A safety scanner of 0.8 kg must hang behind the nose of a driverless truck, below a steel deck. Measure from the nose and the floor. The scanner's flat top is at height 164, with four M5 threads 56 mm apart across the truck, at 62 and 82 mm from the nose; its plug rises at 32. The deck's underside is at 347, less a 2 mm shim that sets the scan height, with two M6 screws from above, 50 mm apart, at 24 from the nose. A sounder, 44 mm across and 22 deep, with two M4 screws 58 mm apart, has to sit at height 250 facing forward. The cover's inside is 2 mm from the nose. Steered parts sweep to within 73 mm of the nose between heights 200 and 300, and to 96 below that. Floor joints shake it at 3 g. 150 a year.

The scanner's screws lie behind its plug, and the deck's screws lie ahead of it. A Z joins the two levels with one upright web and leaves the plug free in front. It is laser-cut from 4 mm S355, bent twice and zinc plated.

The web stands 44 to 48 mm from the nose, behind the plug and 25 mm clear of the steered parts. The lower flange runs back to 92 for the scanner; the upper one runs forward to 13 for the deck. Overall height is 345 − 164 = 181 mm.

At 3 g the scanner pulls with 24 N. On a web 80 mm wide and 4 thick that moves the lower flange about 1 mm, little against a scan field of metres.

Nobody can hold a nut in there, so the upper flange and the web have holes for clinch nuts: two M6 for the deck and two M4 for the sounder.

CAD program (CadQuery, mm):

```python
"""Scanner hanger. y = 0 is the web's front face, 44 mm behind the nose, and +y points to the rear; z = 0 is the scanner's top, 164 mm above the floor."""

import cadquery as cq

COVER_Z0 = 95
BUMPER_Z1 = 70
DECK_Z = 347
PACKING_T = 2
FRONT_SCANNER_Y = 52
SAFETY_SCANNER = (80, 92)
OPTICS_H, OPTICS_CAP = 16, 2.5  # the scanner's window, and the cap under it
SCAN_DROP = SAFETY_SCANNER[1] - OPTICS_CAP - OPTICS_H / 2
FRONT_SCANNER_Z = (BUMPER_Z1 + COVER_Z0) / 2 + SCAN_DROP
MOUNT_BOLTS = 50
HANGER_Y, HANGER_W, HANGER_T, HANGER_BOLT_Y, SOUNDER_Z = 44, 80, 4, 24, 250
SAFETY_BOLTS = [(x, y) for x in (-28, 28) for y in (10, 30)]
SOUNDER_BOLTS = 58
CLEAR = {3: 3.4, 4: 4.5, 5: 5.5, 6: 6.6, 8: 9, 10: 11}  # ISO 273
CLINCH = {4: (5.4, 7.9, 2), 5: (6.4, 8.7, 2), 6: (8.7, 11, 4)}  # hole, body, height
SIDES = (-1, 1)


def edge_at(y, z):
    return cq.selectors.NearestToPointSelector((0, y, z))


t, height = HANGER_T, DECK_Z - PACKING_T - FRONT_SCANNER_Z

section = [
    (0, 0),
    (48, 0),
    (48, t),
    (t, t),
    (t, height),
    (-31, height),
    (-31, height - t),
    (0, height - t),
]
hanger = (
    cq.Workplane("YZ")
    .polyline(section)
    .close()
    .extrude(HANGER_W / 2, both=True)
    # the bends: inside radius t, outside radius 2 t
    .edges(edge_at(0, 0) + edge_at(t, height))
    .fillet(2 * t)
    .edges(edge_at(t, t) + edge_at(0, height - t))
    .fillet(t)
)

scanner_holes = (
    cq.Workplane("XY")
    .pushPoints([(x, y + FRONT_SCANNER_Y - HANGER_Y) for x, y in SAFETY_BOLTS])
    .circle(CLEAR[5] / 2)
    .extrude(t)
)
mount_holes = (
    cq.Workplane("XY", origin=(0, 0, height))
    .pushPoints([(s * MOUNT_BOLTS / 2, HANGER_BOLT_Y - HANGER_Y) for s in SIDES])
    .circle(CLINCH[6][0] / 2)
    .extrude(-t)
)
sounder_holes = (
    cq.Workplane("XZ")
    .pushPoints([(s * SOUNDER_BOLTS / 2, SOUNDER_Z - FRONT_SCANNER_Z) for s in SIDES])
    .circle(CLINCH[4][0] / 2)
    .extrude(-t)
)

result = hanger.cut(scanner_holes).cut(mount_holes).cut(sounder_holes)
```
